Each of a drone's four rotor hubs glows at its centre. Light comes up through the hollow motor shaft in a 1 mm fibre, and this small part spreads it.

It lies in a round recess in the top of the hub, 9.45 mm across at the floor, 9.48 mm at the top and 1.1 mm deep. The fibre ends at the recess floor, on the axis, in a 3.1 mm hole. The part may stand 0.3 mm above the hub. It spins with the hub at up to 16,000 rpm, so it must not upset the balance, and nothing on it should catch a finger or a blade of grass.

Sunlight, dust and damp air. 200,000 a year.

A point of light has to become a glowing disc, so the material does the spreading: diffusing PC, injection moulded as a plain round disc. Being round, it has no heavy side. The grade must be UV-stabilised, since unprotected PC yellows and turns brittle in sunlight.

It is 9.3 mm across, which leaves 0.075 mm a side at the recess floor for glue. Even if it is glued fully to one side, its 0.1 g pulls with only 0.0001 × 0.000075 × 1,676² = 0.02 N at 16,000 rpm.

The underside is flat and lies on the ledge round the 3.1 mm hole, directly over the fibre's end. The disc is 1.2 mm thick and so stands 0.1 mm proud. Its upper edge is bevelled over the last 0.2 mm, to below the hub's face, and leaves no step to catch on.

The model, in OpenSCAD:

```openscad
// Diffuser.

$fn = 96;

GLOW_D = 9.3;
GLOW_H = 1.1;

// A body of revolution from [radius, height] corners.
module turned(profile) {
    rotate_extrude() polygon(profile);
}

module diffuser() {
    turned([
        [0, 0],
        [GLOW_D / 2, 0],
        [GLOW_D / 2 - 0.02, GLOW_H - 0.1],
        [GLOW_D / 2 - 0.5, GLOW_H + 0.1],
        [0, GLOW_H + 0.1]
    ]);
}

diffuser();
```
